Three motors stick out behind a robot's elbow. They need a cover against knocks from cases and tools.

Datum: the middle motor's axis on the gear case's rear face; z backward, y up.
- Motors at x = 0 and ±106, up to 90 mm square. The outer two end at z = 180, the middle one at 230. A cable plug reaches 73 mm above an outer motor's axis.
- They stand on a 14 mm plate, 304 mm wide, whose top reaches y = 98.
- Under the motor at x = -106 the elbow's round cheek reaches up to y = -52, and the cover must clear it.
- Cables come from below, and the cover must come off backward without unplugging them.
- Fastening: three M5 threads in the gear case, at (±62, 116) and (0, 118).
- The motors' warmth must get out.
- It moves with the arm, at up to 3 g.
- 40 a year.

The cover is a deep, rounded shell that must take knocks. At 40 a year a sand casting in A356 gives that shape for one pattern and one core.

It is 240 mm long and narrows from 322 to 240 mm in width. The walls thin from 7 mm at the rim to about 4.5 mm at the back. Behind the middle motor 5.6 mm is left. Over the plate's top, a core that ran straight to the rim would leave only about 0.6 mm, which is too tight for a cast surface: sand castings stray by 1 mm or more, and some hoods would foul the plate. So the core stands up to 1.5 mm higher there, for the first 20 mm from the rim. That gives 2.1 mm of room and leaves 5.3 mm of wall; the first castings must be checked there.

The underside is open, for the cables and for warm air. A 16 mm vent in the top lets out what collects there.

A lip above the rim takes the three M5. It is milled flat to 6 mm under their heads, and the rim is faced. The shell weighs about 2.5 kg. At 3 g that is 74 N at 125 mm, or 9 N m. Downward, the screws and the rim's lower edge hold it with about 55 N. Upward, the lower edge lifts and the lip bears on its top edge, only 12 to 14 mm above the screws; that pulls the three M5 with about 700 N in all, a small part of their preload.

The model, in build123d:

```python
"""Hood."""

import math
from functools import cache
from build123d import *

ELBOW_Z = 170
DRAFT = 1.5
CASE_REAR = 82
HOOD_REAR = -158
HOOD_TOP = 104
HOOD_SCREWS, HOOD_VENT = [(-62, 116), (0, 118), (62, 116)], (16, 194)  # the vent's diameter, and how far back it lies
THREAD = {3: (0.5, 3.4, 6.5), 4: (0.7, 4.5, 8), 5: (0.8, 5.5, 10), 6: (1, 6.6, 11), 8: (1.25, 9, 15), 10: (1.5, 11, 18), 12: (1.75, 13.5, 20), 16: (2, 17.5, 26), 20: (2.5, 22, 33)}
CUT = Mode.SUBTRACT


def at(origin, z=(0, 0, 1), x=None):
    """A place whose z points along z."""
    return Plane(origin, x_dir=x or ((1, 0, 0) if abs(z[0]) < 0.9 else (0, 1, 0)), z_dir=z).location


def polar(r, angle):
    return r * math.cos(math.radians(angle)), r * math.sin(math.radians(angle))


def spots(points):
    return [Pos(*p) for p in points]


def on(place, pattern):
    return [place * p for p in pattern]


def rod(d, z0, z1, place=Pos()):
    return place * Solid.make_cylinder(d / 2, abs(z1 - z0), Plane((0, 0, min(z0, z1))))


def block(x0, x1, y0, y1, z0, z1, r=0):
    solid = Solid.make_box(x1 - x0, y1 - y0, z1 - z0, Plane((x0, y0, z0)))
    return solid.fillet(r, solid.edges()) if r else solid


def drill(places, d, depth, over=0):
    add([rod(d, over, -depth, p) for p in places], mode=CUT)


def oblong(w, h, r, place=Pos()):
    face = Face.make_rect(w, h)
    return place * face.fillet_2d(r, face.vertices())


LEFT = (0, 1, 0)
ELBOW_R = 116
HOOD_L, HOOD_LIP, HOOD_STOCK, HOOD_SKIRT = CASE_REAR - HOOD_REAR, 6, 2, ELBOW_R + 5 - ELBOW_Z
HOOD_SEAT = HOOD_TOP + 6  # from here up the lip is milled flat under the screws' heads
PLATE_TOP, PLATE_ROOM = 98, 2.1  # the top of the motors' plate, and the cast wall's room over it
HOOD_ROWS = [(-HOOD_STOCK, 322, HOOD_TOP + 2, 60, 7, 0), (160, 315, HOOD_TOP - 3, 56, 5.5, 0), (HOOD_L - 22, 294, HOOD_TOP - 11, 54, 5, 22),
             (HOOD_L - 7, 274, HOOD_TOP - 21, 48, 4.5, 50), (HOOD_L, 240, HOOD_TOP - 38, 36, 4.5, 80)]  # z, width, top, corner, the wall and its lean


def hood_shape(inside=False):
    """The wrist motors' cover, open below; z runs backward from the gear case, y up from the middle motor's axis."""
    rows = [(*row, *polar(wall * inside, lean)) for *row, wall, lean in HOOD_ROWS]
    with BuildPart() as shape:
        loft([oblong(w - 2 * inset, top + 130 - inset, r - inset, Pos(0, (top - 130 - inset) / 2, z - drop)) for z, w, top, r, inset, drop in rows], ruled=True)
        add(Pos(0, HOOD_SKIRT) * Rot(-1.2, 0, 0) * block(-200, 200, -200, 0, -10, HOOD_L + 10), mode=CUT)
    return shape.part


@cache
def hood_skin():
    return hood_shape() + Solid.extrude_taper(oblong(160, 60, 20, Pos(0, HOOD_TOP - 4, -HOOD_STOCK)), (0, 0, HOOD_LIP + 2 * HOOD_STOCK), DRAFT)


with BuildPart() as hood:
    add(hood_skin())
    add(hood_shape(inside=True), mode=CUT)
    add(block(-90, 90, 60, PLATE_TOP + PLATE_ROOM, -20, 20, 4), mode=CUT)  # the core stands higher over the plate
    split(bisect_by=Plane.XY)
    add(block(-100, 100, HOOD_SEAT, HOOD_SEAT + 30, HOOD_LIP, 2 * HOOD_LIP), mode=CUT)
    drill(on(Pos(0, 0, HOOD_LIP), spots(HOOD_SCREWS)), THREAD[5][1], HOOD_LIP)
    drill([at((0, HOOD_TOP, HOOD_VENT[1]), LEFT)], HOOD_VENT[0], 20)

result = hood.part
```
